- Top member of a quadcopter's centre frame. Datum: the aircraft's centre, arms at 45° to x and y.
- Rests on parts of equal height, each with M3 threads:
  - four arm roots: radius 116 and 136, 14 either side of each arm's axis
  - four leg sockets: x ±85.9, y ±49 and ±59
  - eight spacers: (±42, ±91) and (±99, ±22)
- At full thrust each arm root pushes inward with 310 N.
- Carries a 34 mm satellite receiver at (0, 66).
- Access from above, once fitted: an 80 mm power board at the centre; a controller, 58 by 39, at (0, -71); two battery plugs, drawn outward to between x ±58 and ±74; 5.5 mm screw heads at (±60, ±45); a 25 mm wire seal pushed outward into each root from radius 94.
- Cover bosses, 7.4 mm across at the plate, pass at (±70, ±116) and (±116, ±20). The cover's inside is 141 from the centre along the arms; inside it, the lip of a rubber seal round each arm, 35.5 mm across, starts at radius 139.9 and reaches up past the plate.
- Wires touch it. 400 a year.

The plate has to tie 32 screws together and still let hands and plugs through. I rout it from 2 mm glass-epoxy laminate, which needs no tooling and does not short a chafed wire. The glass calls for a carbide cutter and for extraction of the dust. Across a 42 mm arm end, less two holes, 310 N / (35 × 2 mm²) is 4.4 MPa in plane.

A hatch of 92 by 132, centred at y = -20, opens over the board and all but the front 4.5 mm of the controller, which must come back that far before it lifts out. The hatch stops at y = 46, which leaves a solid land for the receiver. Windows of 34 by 26 at x ±72 take the battery plugs. One of 22 by 28 at radius 96 on each arm passes the wire seal, and 7 mm holes admit a driver to the screws below.

The bar left ahead of the hatch is the weak member. It is 12 mm wide and takes 310 N × cos 45° = 219 N from the front arms, which is 9 MPa. But it is also a strut, 84 mm long between its spacers. In phenolic, at about 7 GPa, it would buckle at 4π² × 7000 × 8 / 84² = 313 N if the spacers held its ends flat, and at a quarter of that, 78 N, if they let them tilt. That would not be safe at full thrust, so the laminate is glass-epoxy: at about 20 GPa the two figures are 895 and 224 N. The lower one clears 219 N by only 2%, which is no margin, but the ends cannot tilt freely: the plate runs on 30 mm past each spacer to the arm roots' screws. That cuts the strut's buckling length to about 52 mm, and π² × 20000 × 8 / 52² = 584 N. Phenolic would reach only 204 N there. The price is weight: 55.4 cm³ at 1.85 g/cm³ is 103 g, some 25 g more than in phenolic.

The outline follows the arms to radius 139 and steps in to x = 106 beside the side bosses. Inside corners of 4 mm radius and more suit a 4 mm cutter. The outermost screw holes keep only 1.3 mm of laminate to the edge, so I rely on clamping there, not on the hole's bearing.

CAD program (build123d, mm):

```python
"""Upper plate."""

import math
from build123d import *

ARM_Z = 281
ARM_ANGLES = (225, 315, 45, 135)  # front right, front left, rear left, rear right; the front looks to -y
HINGE_R = 180
LEG_Y, LEG_SPLAY = 54, 14
SKID_X, SKID_Z = 168, 10
CLEAR = {2: 2.4, 2.5: 2.9, 3: 3.4}  # clearance holes, ISO 273 medium
SHELL_SCREWS = [(sx * 60, sy * 45) for sx in (1, -1) for sy in (1, -1)]
PLATE_T = 2  # glass-epoxy laminate; in phenolic the bar ahead of the hatch would buckle
PLATE_Y, PLATE_ARM_R, PLATE_ARM_W, PLATE_CORNER = 98, 139, 42, 4
PLATE_SIDE = ((117, 64), (117, 42), (106, 31))
SPACERS = [(sx * x, sy * y) for x, y in ((42, 91), (99, 22)) for sx in (1, -1) for sy in (1, -1)]
LEAD_WINDOW = (72, 34, 26)  # centre x, length, width
ARM_WINDOW_R = 96
ARM_WINDOW = (22, 28, 5)
HATCH_Y = -20
HATCH = (92, 132, 6)
DRIVER_HOLE_D = 7
ROOT_FROM = -67
ROOT_RIB = 6
ROOT_RIB_PITCH = 20
ROOT_SCREW_Y = 14
ROOT_SCREWS = [(ROOT_FROM + ROOT_RIB / 2 + k * ROOT_RIB_PITCH, s * ROOT_SCREW_Y) for k in (0, 1) for s in (1, -1)]
SOCKET_SCREWS = [(-14.5, 5), (-14.5, -5)]


def leg_x(z):
    return SKID_X - (z - SKID_Z) * math.tan(math.radians(LEG_SPLAY))


CUT = Mode.SUBTRACT


def along_arm(u, v, angle=45):
    """The point in plan that lies u along an arm and v to its left."""
    c, s = math.cos(math.radians(angle)), math.sin(math.radians(angle))
    return u * c - v * s, u * s + v * c


def rounded_outline(corners, radii, inset=0.0):
    """An outline with both axes of symmetry, from the corners of its first quadrant, taken clockwise."""
    quarter = list(zip(corners, radii))
    half = quarter + [((x, -y), r) for (x, y), r in quarter[::-1]]
    whole = (half + [((-x, -y), r) for (x, y), r in half])[::-1]
    with BuildSketch() as sketch:
        Polygon(*[p for p, _ in whole], align=None)
        for radius in sorted(set(radii)):
            fillet([v for v in sketch.vertices() if any(r == radius and math.dist((v.X, v.Y), p) < 0.01 for p, r in whole)], radius)
        if inset:
            offset(amount=-inset)
    return sketch.sketch


SOCKET_X = leg_x(ARM_Z)
ROOT_HOLES = [along_arm(HINGE_R + x, y, angle) for angle in ARM_ANGLES for x, y in ROOT_SCREWS]
SOCKET_HOLES = [(sx * (SOCKET_X + x), sy * LEG_Y + y) for sx in (1, -1) for sy in (1, -1) for x, y in SOCKET_SCREWS]
FRAME_HOLES = ROOT_HOLES + SOCKET_HOLES + SPACERS


def plate_outline():
    edge = PLATE_ARM_W / 2
    corners = [(PLATE_Y - edge * 2**0.5, PLATE_Y), along_arm(PLATE_ARM_R, edge), along_arm(PLATE_ARM_R, -edge), *PLATE_SIDE]
    outline = rounded_outline(corners, [PLATE_CORNER] * len(corners))
    with BuildSketch() as sketch:
        add(outline)
        with Locations(*FRAME_HOLES):
            Circle(CLEAR[3] / 2, mode=CUT)
        with PolarLocations(ARM_WINDOW_R, 4, ARM_ANGLES[0]):
            RectangleRounded(*ARM_WINDOW, mode=CUT)
    return sketch.sketch


outline = plate_outline()
with BuildPart() as plate:
    with BuildSketch():
        add(outline)
        with Locations((0, HATCH_Y)):
            RectangleRounded(*HATCH, mode=CUT)
        with Locations(*SHELL_SCREWS):
            Circle(DRIVER_HOLE_D / 2, mode=CUT)
        with GridLocations(2 * LEAD_WINDOW[0], 0, 2, 1):
            RectangleRounded(*LEAD_WINDOW[1:], 6, mode=CUT)
    extrude(amount=PLATE_T)

result = plate.part
```
